This is the body of a radio direction finder carried under a drone. Two end plates close it. Datum: middle of the lower plate's underside, X forward, Y left, Z up, in mm.

- It stands between the plates, from z 2 to z 160.
- M6 aerial studs come up through the lower plate at (±51, ±40) and (0, 38), each with a nut 10 across flats inside. One more comes down through the upper plate at (56, −39), with the same nut.
- Each plate is held by four 2.9 thread-forming screws at (±28, ±41.5).
- The receiver, 44 × 42 × 84, stands inside against the rear wall at x −61. It takes M3 screws at y ±13, z 66 and 130; the upper pair also holds a hanger. Its cable gland needs an 8 hole at z 112.
- A side cover on each flank, at y ±46, takes two 2.9 screws: at (−8, 142) and (16, 14) on the right, mirrored in X on the left.
- Outdoor use.

Every section from bottom to top can be the same, so I extrude the body in 6063-T6, saw it to 158 mm and drill it. Screw channels for both end plates come with the profile and need no tapping. As drawn, though, they are closed bores of 2.3 mm, and core pins that thin would bend or break in the die. Before the die is cut, each channel must be opened to the inside by a slot 1.5 mm wide along its whole length, which still leaves metal round three quarters of the screw.

The aerial nuts shape the corners. A nut 10 mm across flats reaches 5.8 mm from its stud at y 40, but a plain wall at y 46, 1.8 mm thick, would leave only 4.2 mm. So each corner swells into a rounded column, 28 mm square, which clears the nut. The nut under the upper plate reaches x 61.8, where a plain wall would end its room at 59.2; the column gives it room to 63.2. The flat flanks between the columns seat the side covers.

The wall is 1.8 mm. Inside the flanks, narrow thickened strips run the full length where the cover screws enter, so those have more thread than the wall alone gives. Small beads run down the outside of the columns. The rear wall is drilled for receiver, hanger and gland. Anodising finishes the case for outdoor use.

CAD program (FreeCAD, mm):

```python
"""Payload case."""

import FreeCAD as App
import Part
from FreeCAD import Vector

SIDES = (1, -1)  # left, right
QUARTERS = ((1, 1), (-1, 1), (-1, -1), (1, -1))
CLEAR = {2: 2.4, 2.2: 2.5, 2.5: 2.9, 2.9: 3.3, 3: 3.4, 4: 4.5}
PILOT = {2.2: 1.75, 2.9: 2.3}  # thread-forming screws
CASE_HEIGHT, CASE_WALL, END_PLATE, COLUMN, COLUMN_R, CASE_HALF = 158, 1.8, 2, (51, 37), 14, (61, 46)
PORTS = [(x * 28, y * 41.5) for x, y in QUARTERS]
RADOME_Z = 78
BRACE_BOLTS = [(-8, 64), (16, -64)]
HANGER_BOLT_Y = 13
HANGER_BOLT_Z = 130
GLAND_Z = 112
GLAND_D = 8
RECEIVER_Z = 56
HANGER_BOLTS, RECEIVER_BOLTS = ([(s * HANGER_BOLT_Y, z) for s in SIDES] for z in (HANGER_BOLT_Z, RECEIVER_Z + 10))


def oblong(length, width, radius=0, at=(0, 0)):
    """A bar of the case's height, centred on at."""
    corner = Vector(at[0] - length / 2, at[1] - width / 2, END_PLATE)
    bar = Part.makeBox(length, width, CASE_HEIGHT, corner)
    if radius:
        bar = bar.makeFillet(radius, [e for e in bar.Edges if e.BoundBox.ZLength > CASE_HEIGHT / 2])
    return bar


def disc(d, at, seam=0):
    """A round bar of the case's height, with its seam at the given angle."""
    base = Vector(at[0], at[1], END_PLATE)
    bar = Part.makeCylinder(d / 2, CASE_HEIGHT, base)
    bar.rotate(base, Vector(0, 0, 1), seam)
    return bar


def drill(at, along, d, depth):
    """A drill that starts 0.5 outside the wall."""
    along = Vector(*along)
    return Part.makeCylinder(d / 2, depth + 0.5, Vector(*at) - along * 0.5, along)


def case_outline(grow=0):
    """A box with a rounded square column at each corner."""
    size = 2 * (COLUMN_R + grow)
    columns = [oblong(size, size, 10 + grow, (x * COLUMN[0], y * COLUMN[1])) for x, y in QUARTERS]
    box = oblong(2 * (CASE_HALF[0] + grow), 2 * COLUMN[1])
    return box.multiFuse([oblong(2 * COLUMN[0], 2 * (CASE_HALF[1] + grow)), *columns]).removeSplitter()


def case_body():
    flutes = [(sx * (COLUMN[0] + a), sy * (COLUMN[1] + b)) for sx in SIDES for sy in SIDES for d in (-3, 3) for a, b in ((d, COLUMN_R - 0.3), (COLUMN_R - 0.3, d))]
    inside = case_outline(-1)
    # seams lie inside the wall
    ribs = [disc(2, at, 180 if at[0] > 0 else 0) for at in flutes]
    ribs += [oblong(6, 4.4, 1.5, (s * x, s * (CASE_WALL - CASE_HALF[1]))).common(inside) for s in SIDES for x, _ in BRACE_BOLTS]
    ribs += [disc(7.4, at, 90 if at[1] > 0 else -90) for at in PORTS]
    body = case_outline().cut(case_outline(-CASE_WALL))
    body = body.multiFuse(ribs).removeSplitter()
    return body.cut([disc(PILOT[2.9], at) for at in PORTS])


def case_holes():
    sides = [drill((s * x, -s * CASE_HALF[1], RADOME_Z + z), (0, s, 0), PILOT[2.9], CASE_WALL + 3) for s in SIDES for x, z in BRACE_BOLTS]
    rear = [(0, GLAND_Z, GLAND_D), *((*at, CLEAR[3]) for at in HANGER_BOLTS + RECEIVER_BOLTS)]
    return sides + [drill((-CASE_HALF[0], y, z), (1, 0, 0), d, CASE_WALL + 1) for y, z, d in rear]


result = case_body().cut(case_holes()).removeSplitter()
Part.show(result)
```
